Purpose: to lead an electric arc upward, away from the contact on which it starts, along the front of a copper bar and into a stack of splitter plates.

Take the top edge of the fixed arcing contact as datum, on the bar's centre line. That contact is 16 mm wide and stands 2.5 mm proud of the bar. Two screw heads are sunk in the bar at ±17.5 mm, 17 mm up, in counterbores of 11.5 mm diameter; they must stay free for the tool. A moulded lid closes the space 36 mm up. The nearest splitter plate stands 8.1 mm in front of the bar.

The arc carries up to 55 kA for some milliseconds. The joint to the bar must conduct and survive that heat. 30,000 pieces a year.

A flat steel strip does this. Steel melts some 400 K higher than the copper behind it, and it is cheap enough to be the part that wears. It is blanked from 1.9 mm sheet, and brazed to the bar, since a screw head would stand in the arc's way.

The counterbores' inner edges lie 11.75 mm from the centre line. A width of 22 mm keeps the strip 0.75 mm clear of them and still overlaps the contact by 3 mm on each side, so the arc finds it wherever it starts.

The strip is 35 mm long. It begins 0.5 mm above the contact and ends 0.5 mm under the lid. At 1.9 mm thick it leaves 6.2 mm to the first splitter plate. The corners have a radius of 2 mm, so that no point holds the arc.

It is plated with 8 µm of nickel, because zinc would not stand the brazing.

The part in OpenSCAD (millimetres):

```openscad
// Arc runner. Steel strip, brazed to the upper terminal, that leads the arc off the arcing pad.
// The origin is on its back, in the middle of its lower edge, 0.5 mm above the pad's top edge.
// The heights in the _Z constants count from the bottom of the breaker's case, where the pad's top edge is at 188.

$fn = 96;

THIN = 1.9;
POCKET_R = 2;
ARCING_PAD_Z = [175, 188];
CHUTE_Z = [180, 224];
ARC_Z = [ARCING_PAD_Z[1], CHUTE_Z[1]];
RUNNER_W = 22;
RUNNER_Z = [ARCING_PAD_Z[1] + 0.5, ARC_Z[1] - 0.5];

// A rectangle with corners of radius r, centred on x and standing on y = 0.
module pane(width, height, r) {
    translate([-width / 2, 0])
        offset(r) offset(delta = -r) square([width, height]);
}

// The strip stands in the (x, z) plane, with its back at y = 0.
rotate([90, 0, 0])
    linear_extrude(THIN)
        pane(RUNNER_W, RUNNER_Z[1] - RUNNER_Z[0], POCKET_R);
```
